- Closes the top of a wardrobe, and passes the pull of two wall brackets into it.
- Datum: middle of the front edge line, on the underside; x right, y back, z up, mm.
- Rests on three upright 15 mm panels centred at x -542.5, 186.5 and 542.5. Each has bores in its upper edge for cam bolts at y 72 and 440 and for 8 mm dowels at y 104 and 408. Bolts have 8 of 6 mm thread; dowels stand 19 into the uprights and are 30 long.
- The outer uprights' outside faces are at x ±550. The door mirror's face is at y 0.
- A thin back covers the rear edge from y 495 and is nailed to it.
- Brackets, 2 thick, lie on top at x ±200, with 4 × 14 screws at y 426 and 458. The wall holds them back with 200 N, 38 above the top; one bracket may take it all.
- Front and ends are seen. Heated bedroom. 15,000 a year.

The top carries little but its own weight, so the screws and bolts decide its thickness. A 15 mm MDF board takes the 12 mm of bracket screw that passes the plate, in pilots 12.5 mm deep that leave 2.5 mm below.

From underneath, the bolt pilots are 9 mm deep and the dowel holes 12 mm. The upper face therefore shows no joints, only the bracket screws near the wall.

The board is 1,103 by 495 mm. It overhangs the outer uprights by 1.5 mm at each end, so a small error in their position does not leave an edge standing proud. Its front lies level with the mirror.

It is sawn 0.5 mm short at the front and both ends, and edge band makes up the difference. The rear edge stays bare behind the back. Sawing and CNC boring from two faces finish it.

The model, in FreeCAD:

```python
"""Top."""

import FreeCAD as App
import Part
from FreeCAD import Vector

WIDTH, DEPTH = 1103, 498
T = 15
BAND_T = 0.5  # thickness of the band on the sawn edges that are seen or handled
THIN = 3  # thickness of the back
OVERHANG = 1.5
INNER = WIDTH - 2 * (OVERHANG + T)
WALL = INNER / 2
REAR_Y = DEPTH - THIN
GAP, DOOR_GAP = 2.5, 3
DOOR_W = (INNER - 2 * GAP - 2 * DOOR_GAP) / 3
DIVIDER_X = DOOR_W / 2 + GAP
POST_X = DIVIDER_X + T / 2  # centre of the inner upright
PITCH, ROW_INSET = 32, 37  # System 32 drilling
BRACKET_X = (-200, 200)
BRACKET_SCREW_Y = (REAR_Y - ROW_INSET, REAR_Y - ROW_INSET - PITCH)
DOWEL, DOWEL_IN = 8, 11
BOLT_PILOT = 5
BOLT_THREAD = 8
FIX_Y = (72, 440)
PILOT_D, SCREW_L, PLATE_T, TIP_ROOM = 2.5, 14, 2, 0.5

DOWEL_Y = (FIX_Y[0] + PITCH, FIX_Y[1] - PITCH)
SEAM_X = (-(WALL + T / 2), WALL + T / 2, POST_X)
BOLTS = [(x, y) for x in SEAM_X for y in FIX_Y]
DOWELS = [(x, y) for x in SEAM_X for y in DOWEL_Y]
BRACKET_SCREWS = [(x, y) for x in BRACKET_X for y in BRACKET_SCREW_Y]

# A board, cut short of its finished size by its band.
top = Part.makeBox(
    WIDTH - 2 * BAND_T, REAR_Y - BAND_T, T, Vector(-WIDTH / 2 + BAND_T, BAND_T, 0)
)

# The side of a joint that takes the bolts' threads.
holes = [
    Part.makeCylinder(BOLT_PILOT / 2, BOLT_THREAD + 1, Vector(x, y, 0))
    for x, y in BOLTS
]
holes += [
    Part.makeCylinder(DOWEL / 2, DOWEL_IN + 1, Vector(x, y, 0)) for x, y in DOWELS
]

# Pilot holes for the screws of a fitting that is `PLATE_T` thick.
holes += [
    Part.makeCylinder(
        PILOT_D / 2, SCREW_L - PLATE_T + TIP_ROOM, Vector(x, y, T), Vector(0, 0, -1)
    )
    for x, y in BRACKET_SCREWS
]

result = top.cut(holes)
Part.show(result)
```
